A stone saw's head tilts between two side walls. This wall carries one end of the tilt axis and is where the head is locked.

Datum: the tilt axis; y to the rear, z up.

- A bush of 48 mm outside diameter, 19 mm long, is pressed in on the axis.
- The wall hangs from a plate at z = 360, which offers it y = ±140.
- A cross-wall meets its inner face at y = -75, with M8 threads at z = 170 and 325.
- An M16 lock bolt in the head sits 65 mm below the axis. It swings to the rear as the head tilts from -1° to 46°, and must stop at both ends.
- A scale is held outside by M4 screws 78 mm from the axis, 80° and 145° up from +y.
- Loads: half of a 130 kg head, and up to 188 N m from the cut while locked.
- The head's hood turns 205 mm in front of the axis; stone comes within 168 mm below it.
- Spray; 60 a year.

Lock, end stops and bearing can all be cut into one plate. It is 20 mm S235, laser-cut. The bush's bore is machined after welding, in line with the opposite wall, so welding can't tilt the axis.

An arc slot of 65 mm radius and 17 mm width guides the M16 bolt. It is shortened by 0.5 mm at each end, so the bolt meets the ends at exactly -1° and 46°.

Holding 188 N m takes 188 / 0.065 = 2.9 kN of friction, or about 19 kN of preload at a coefficient of 0.15. Between bush and slot 32 mm of plate remains, and 21 mm below the slot, so the clamped zone stays stiff.

The plate is 280 mm wide at the top, for a long weld, and narrows to 180 mm at the axis. The cross-wall's screws pass through clear holes, and the scale's M4 threads are blind.

CAD program (CadQuery, mm):

```python
"""Clamp cheek."""

import math
import cadquery as cq

PLATE_T = 20
HEAVY_T = 25
FACING = 5
SEAT_T = HEAVY_T - FACING
RING_FOOT = -40
HEAD_DROP, A_RANGE = 540, (-1, 46)  # square and mitre are trimmed by the inclinometer, short of the slot's ends
NECK_H = 100
YOKE_TOP = HEAD_DROP + RING_FOOT - SEAT_T - NECK_H
YOKE_HALF, YOKE_DEPTH, YOKE_CORNER, APRON_H = 185, 170, 30, 105
CHEEK_TOP = YOKE_TOP - PLATE_T
YOKE_WEB_Y = -75
SCALE_R = 78
SCALE_T = 1
SCALE_ARC = (80, 145)
TILT_BUSH_D = 48
CLAMP_R = 65
PITCH = {4: 0.7}
CLEARANCE = {8: 9}
SCALE_SCREW_D, SCALE_SCREW_L = 4, 8
CLAMP_BOLT_D = 16


def polar(r, degrees):
    return r * math.cos(math.radians(degrees)), r * math.sin(math.radians(degrees))


def mirrored(half):
    """The whole of a symmetric outline from its right half."""
    return [*half, *[(-y, z) for y, z in reversed(half)]]


def tapped_hole(d, length):
    """The thread runs two pitches past the screw's tip, and the drill three more."""
    pitch = PITCH[d]
    core, floor = round(d - pitch, 1), length + 5 * pitch
    thread = length + 2 * pitch
    return (
        cq.Workplane("XY")
        .polyline([
            (0, 0), (0, d / 2), (thread, d / 2), (thread, core / 2),
            (floor, core / 2), (floor + 0.3 * core, 0),
        ])
        .close()
        .revolve(360, (0, 0), (1, 0))
    )


def cheek_blank():
    top = YOKE_DEPTH - YOKE_CORNER
    shoulder = CHEEK_TOP - APRON_H
    return (
        cq.Workplane("YZ", origin=(-YOKE_HALF, 0, 0))
        .polyline(mirrored([(90, -95), (90, 110), (top, shoulder), (top, CHEEK_TOP)]))
        .close()
        .extrude(PLATE_T)
        .edges("|X")
        .edges(cq.selectors.BoxSelector((-YOKE_HALF, -top - 1, 109), (-YOKE_HALF + PLATE_T, top + 1, shoulder + 1)))
        .fillet(60)
        .edges("|X").edges("<Z")
        .fillet(30)
        .pushPoints([(0, 0)])
        .circle(TILT_BUSH_D / 2)
        .cutBlind(PLATE_T)
        .pushPoints([(YOKE_WEB_Y, z) for z in (170, 325)])
        .circle(CLEARANCE[8] / 2)
        .cutBlind(PLATE_T)
    )


def clamp_slot():
    short = math.degrees(0.5 / CLAMP_R)  # the slot's ends meet the bolt at both ends of the tilt
    start, end = 270 + A_RANGE[0] + short, 270 + A_RANGE[1] - short
    middle = (start + end) / 2
    width = CLAMP_BOLT_D + 1
    inner, outer = CLAMP_R - width / 2, CLAMP_R + width / 2
    return (
        cq.Workplane("YZ", origin=(-YOKE_HALF, 0, 0))
        .moveTo(*polar(outer, start))
        .threePointArc(polar(outer, middle), polar(outer, end))
        .threePointArc(
            tuple(c + t for c, t in zip(polar(CLAMP_R, end), polar(width / 2, end + 90))),
            polar(inner, end),
        )
        .threePointArc(polar(inner, middle), polar(inner, start))
        .threePointArc(
            tuple(c + t for c, t in zip(polar(CLAMP_R, start), polar(width / 2, start - 90))),
            polar(outer, start),
        )
        .close()
        .extrude(PLATE_T)
    )


def make_clamp_cheek():
    cheek = cheek_blank().cut(clamp_slot())
    hole = tapped_hole(SCALE_SCREW_D, SCALE_SCREW_L)
    for a in SCALE_ARC:
        cheek = cheek.cut(hole.translate((-YOKE_HALF - SCALE_T, *polar(SCALE_R, a))))
    return cheek


result = make_clamp_cheek()
```
